When a robot's joint overruns, a metal lug travels along an arc slot and has to be caught softly at the slot's end. The slot lies between radii of 43 and 49 mm about the joint's axis, is 15.5 mm deep, and has 3 mm radii in its outer end corners. Its inner side is open toward a steel ring of 42 mm radius. Its face is open too, and runs 1 mm from the wall that carries the lug. The lug is 6 mm wide and 15 mm high, at a mean radius of 45.5 mm. At the limit of normal travel its face is 18 mm from the slot's end, measured along that radius, and it must not touch anything there. The drive can push with 229 N m. Some grease may be present. With two ends on each of two joints, eight pieces are needed a year.

At 45.5 mm radius, 229 N m is a force of 5.0 kN. Lug and pad meet on 5.5 × 14.5 mm, which makes 63 MPa, far more than free rubber can carry. The pad therefore fills the slot's width, from 43 to 49 mm radius. It can bulge inward by only 1 mm before it meets the steel ring, and out of the slot's open face by 1.5 mm before it meets the lug's wall. How often it survives a full-torque hit has to be tested.

I choose NBR of 90 Shore A, which is stiff and stands grease. The pad is cut by water jet from 15 mm sheet and bonded in. A laser would char edges this deep, and burning NBR gives off hydrogen cyanide.

It is 16 mm long, which leaves 2 mm, or 2.5°, beyond normal travel. One outer corner has a 3 mm radius to match the slot's end. Turned over, the same piece fits the other end.

CAD program (CadQuery, mm):

```python
"""Stop pad 25."""

import math
import cadquery as cq

nose_d = 84
height, lug_w, pad_l = 15, 6, 16
LUG_PLAY, SLOT_CORNER = 0.5, 3


def polar(radius, angle):
    return radius * math.cos(math.radians(angle)), radius * math.sin(math.radians(angle))


stop_radius = nose_d / 2 + 0.5 + lug_w / 2
slot_radius = stop_radius + lug_w / 2 + LUG_PLAY
stop_arc = math.degrees(pad_l / stop_radius)
inner = nose_d / 2 + 1

pad = (
    cq.Workplane("XY")
    .moveTo(*polar(inner, 0))
    .lineTo(*polar(slot_radius, 0))
    .threePointArc(polar(slot_radius, stop_arc / 2), polar(slot_radius, stop_arc))
    .lineTo(*polar(inner, stop_arc))
    .threePointArc(polar(inner, stop_arc / 2), polar(inner, 0))
    .close()
    .extrude(height)
    .edges(cq.selectors.NearestToPointSelector((slot_radius, 0, height / 2)))
    .fillet(SLOT_CORNER)
)

result = pad
```
